This is the left arm of a tipping cassette nest in vacuum, 150 a year. Datum: hinge axis at midplane, nest upright; x outward, y to the door, z up. A fixed 12 mm trunnion ends at x = 108.5 in a crossbar 20.5 mm long (y), 6 high, 6.5 wide; beyond it a 6 mm pin carries a 10 x 5.4 mm bush. Tipped 80° doorward, the cheek must stop on that bar with 20.5 N m. A cross plate lies at z = 65, y -10 to -87. Follower sleeves seat at x = 128.5, (y, z) = (-94, 3) and (-48, 1). A 13 x 5 mm tray bearing enters from x = 104.5 at (2, 65). A catch bar hangs below z = 51.5, a flag against x = 116, both near y = 2. The fixed frame inside reaches x = 94 at y = -22 and 114 at y = -84.

One milled piece of 6061-T6, at most 22 mm thick without its bosses, holds hinge, tray and followers true to each other.

The eye is the hard part. Its 7 mm deep pocket lets the crossbar turn, then stops it on two flat lobes, one at each end of the bar. The couple's arm is 15.8 mm, so each face takes 1.3 kN on 4.7 x 6.5 mm, or 42 MPa, and the pin is spared. Behind the pocket is the bush's 10 mm seat, with an 8 mm hole right through to vent it and to push the bush out.

The inner face flares by 10.5° from y = -14, which keeps it about 1 mm off the frame at y = -84. Two 12 mm bosses carry the followers.

The cross plate is held by two long M4 screws from below and squared by two 2.5 mm dowels. A lug holds the tray's bearing, and a horn 8 mm wide beside it takes catch bar and flag. Two 12.5 mm holes pass through the web.

The part in build123d (millimetres):

```python
"""Left cheek, drawn with x outward and mirrored at the end, so the finished part lies at negative x."""

from math import cos, radians, sin, tan
from build123d import *

X = Vector(1, 0, 0)
Z = Vector(0, 0, 1)
LEFT, RIGHT = SIDES = (-1, 1)
FROM_FOOT = (Align.CENTER, Align.CENTER, Align.MIN)
PITCH = {3: 0.5, 4: 0.7, 5: 0.8, 6: 1}
CLEAR = {3: 3.4, 4: 4.5, 5: 5.5, 6: 6.6}
BEARINGS = {624: (4, 13, 5), 686: (6, 13, 5), 608: (8, 22, 7), 6901: (12, 24, 6)}
SEATS = {number: across - 0.01 for number, (_, across, _) in BEARINGS.items()}  # N7: the outer rings are pressed in
WIDTHS = {number: width for number, (_, _, width) in BEARINGS.items()}
DOWEL_FIT = 0.02  # holes for pressed m6 dowels are reamed this much under size
DOWEL_D, DOWEL_L = 2.5, 8  # the short locating dowels lie half in each piece
DOWEL_DEPTH = DOWEL_L / 2 + 1
END_PLAY = 0.1  # on each side of the nest's hinge and of the tray's
TILT = 80
BOSS_R = 6
TRUNNION_X = 108.5
DOG_T = 6
HINGE_BUSH_D = 10
HINGE_BUSH_L = 5.4
CHEEK_IN, CHEEK_OUT, CHEEK_TOP, CHEEK_UNDER, CHEEK_BACK, CHEEK_FRONT, CHEEK_TIP = 102, 124, 65, -5.5, -10, -87, -104
TAPER, TAPER_FROM, EYE_R, EYE_OUT = 10.5, -14, 14, 115
CHEEK_OUTLINE = [(CHEEK_BACK, CHEEK_TOP), (CHEEK_FRONT, CHEEK_TOP), (CHEEK_TIP, CHEEK_UNDER, 2), (-45, CHEEK_UNDER, 3.5), (-42, -EYE_R),
                 (0, -EYE_R), (0, EYE_R), (-5, EYE_R, 4), (-5, 21, 2), (CHEEK_BACK, 23, 3.5)]
CHEEK_HOLES, CHEEK_HOLE_D = [(-71, 34), (-25, 34)], 12.5
CHEEK_SCREWS, CHEEK_GRIP, CHEEK_SINK = [(117, -37), (117, -58)], 33.5, 8  # from below
CHEEK_DOWELS = [(119, -20), (119, -76)]  # they square the cheeks to the cross plate
LUG_Y, LUG_R, LUG_IN, LUG_OUT = 2, 8.5, 104.5, 112
DOG_ROOM, DOG_DEPTH, DOG_SPARE = 12, TRUNNION_X + 0.5 - CHEEK_IN, 3  # the spare degrees keep the lobes off the bar when the nest is upright
EYE_BORES = [(HINGE_BUSH_D, TRUNNION_X + END_PLAY + HINGE_BUSH_L - CHEEK_IN), (8, EYE_OUT - CHEEK_IN)]
LUG_BORES = [(SEATS[686], WIDTHS[686]), (10.5, WIDTHS[686] + 1), (7, LUG_OUT - LUG_IN)]
HORN_IN, HORN_OUT, HORN_UNDER, HORN_TOP = 116, CHEEK_OUT, 51.5, 74
ROLLERS_AT = [(-94, 3), (-48, 1)]  # the two followers
ROLLER_W = 10
ROLLER_BOSS_D = 12
ROLLER_X = 128.5
ROLLER_SINK = 3
ROLLER_PLAY = 0.2
AXLE_L = ROLLER_W - 2 * ROLLER_SINK + 2 * ROLLER_PLAY
CATCH_SCREWS = [(-120, -2), (-120, 5.5)]
CROSS_T = 11


def outline(corners, mode=Mode.ADD):
    """Adds a polygon to the sketch, rounded at the corners that have a radius."""
    with BuildSketch() as shape:
        area = sum(a[0] * b[1] - a[1] * b[0] for a, b in zip(corners, corners[1:] + corners[:1]))
        Polygon(*[c[:2] for c in corners[::1 if area > 0 else -1]], align=None)
        for u, v, radius in (c for c in corners if len(c) == 3):
            fillet(shape.vertices().sort_by_distance((u, v))[0], radius)
    add(shape.sketch, mode=mode)


def polar(radius, angle):
    return radius * cos(radians(angle)), radius * sin(radians(angle))


def holes(mouths, way, d, depth, sink=0):
    """Holes that run from their mouths along way, countersunk to the diameter sink."""
    with Locations(*[Plane(mouth, z_dir=way) for mouth in mouths]):
        Cylinder(d / 2, depth, align=FROM_FOOT, mode=Mode.SUBTRACT)
        if sink:
            Cone(sink / 2, d / 2, (sink - d) / 2, align=FROM_FOOT, mode=Mode.SUBTRACT)


def drill_points(floors, way, d, angle=118):
    with Locations(*[Plane(floor, z_dir=way) for floor in floors]):
        Cone(d / 2, 0, d / 2 / tan(radians(angle / 2)), align=FROM_FOOT, mode=Mode.SUBTRACT)


def tapped(mouths, way, d, screw_depth, point=False):
    """Blind threads, with room for the tap's lead and the drill beyond it."""
    drill, depth = d - PITCH[d], screw_depth + 3.2 * PITCH[d]
    holes(mouths, way, d, screw_depth + 1.6 * PITCH[d])
    holes(mouths, way, drill, depth)
    if point:
        drill_points([Vector(mouth) + way * depth for mouth in mouths], way, drill)


def handed(part, side):
    return part if side == RIGHT else mirror(part, Plane.YZ)


def taper_plane(side):
    """The cheek's inner face, which flares to clear the fixed frame."""
    return Plane((side * CHEEK_IN, TAPER_FROM, 0), z_dir=(-side * X).rotate(Axis.Z, side * TAPER))


side = LEFT

lug_front, lug_back = LUG_Y - LUG_R, LUG_Y + LUG_R
root = [(lug_front, CHEEK_TOP, 3.2), (TAPER_FROM, CHEEK_TOP), (TAPER_FROM, 45), (CHEEK_BACK, 45)]
with BuildPart() as cheek:
    with BuildSketch(Plane.YZ.offset(CHEEK_IN)):
        outline(CHEEK_OUTLINE)
        Circle(EYE_R)
    extrude(amount=CHEEK_OUT - CHEEK_IN)
    split(bisect_by=taper_plane(RIGHT), keep=Keep.BOTTOM)
    holes([(EYE_OUT, 0, 0)], X, 2 * EYE_R + 8, CHEEK_OUT)
    with BuildSketch(Plane.YZ.offset(LUG_IN)):  # the tray's lug
        y, z = polar(LUG_R, 75)
        outline([*root, (CHEEK_BACK, CHEEK_TOP - LUG_R, 3.5), (LUG_Y, CHEEK_TOP - LUG_R), (LUG_Y + y, CHEEK_TOP + z),
                 (lug_front, CHEEK_TOP + CROSS_T)])
        with Locations((LUG_Y, CHEEK_TOP)):
            Circle(LUG_R)
    extrude(amount=LUG_OUT - LUG_IN)
    with BuildSketch(Plane.YZ.offset(CHEEK_OUT)), Locations(*ROLLERS_AT):
        Circle(ROLLER_BOSS_D / 2)
    extrude(amount=ROLLER_X - CHEEK_OUT)
    with BuildSketch(Plane.YZ.offset(CHEEK_IN)) as room:  # the trunnion's bar turns here, and lands flat on two lobes
        half = (180 - TILT - DOG_SPARE) / 2
        Circle(DOG_ROOM)
        with PolarLocations(DOG_T / 2 / sin(radians(half)), 2, TILT + half):
            Polygon((0, 0), polar(2 * DOG_ROOM, -half), polar(2 * DOG_ROOM, half), align=None, mode=Mode.SUBTRACT)
        fillet(room.vertices().sort_by_distance((0, 0))[-4:], 1.6)
        Circle(BOSS_R + 0.3)
    extrude(amount=DOG_DEPTH, mode=Mode.SUBTRACT)
    for mouth, steps in (((CHEEK_IN, 0, 0), EYE_BORES), ((LUG_IN, LUG_Y, CHEEK_TOP), LUG_BORES)):
        for d, depth in steps:
            holes([mouth], X, d, depth)
    holes([(CHEEK_OUT, y, z) for y, z in CHEEK_HOLES], -X, CHEEK_HOLE_D, CHEEK_OUT - CHEEK_IN)
    tapped([(ROLLER_X, y, z) for y, z in ROLLERS_AT], -X, 5, 12 - AXLE_L)
    holes([(x, y, CHEEK_TOP) for x, y in CHEEK_DOWELS], -Z, DOWEL_D - DOWEL_FIT, DOWEL_DEPTH)
    holes([(x, y, CHEEK_TOP) for x, y in CHEEK_SCREWS], -Z, CLEAR[4], CHEEK_GRIP)
    holes([(x, y, CHEEK_TOP - CHEEK_GRIP) for x, y in CHEEK_SCREWS], -Z, CHEEK_SINK, CHEEK_TOP)
    if side == LEFT:  # the horn for catch bar and flag
        with BuildSketch(Plane.YZ.offset(HORN_IN)):
            outline([*root, (CHEEK_BACK, HORN_UNDER, 3.5), (lug_back, HORN_UNDER), (lug_back, HORN_TOP, 2), (lug_front, HORN_TOP)])
        extrude(amount=HORN_OUT - HORN_IN)
        holes([(HORN_IN, LUG_Y, CHEEK_TOP)], X, CLEAR[3], HORN_OUT - HORN_IN)
        tapped([(-x, y, HORN_UNDER) for x, y in CATCH_SCREWS], Z, 4, 7.5, point=True)

result = handed(cheek.part, side)
```
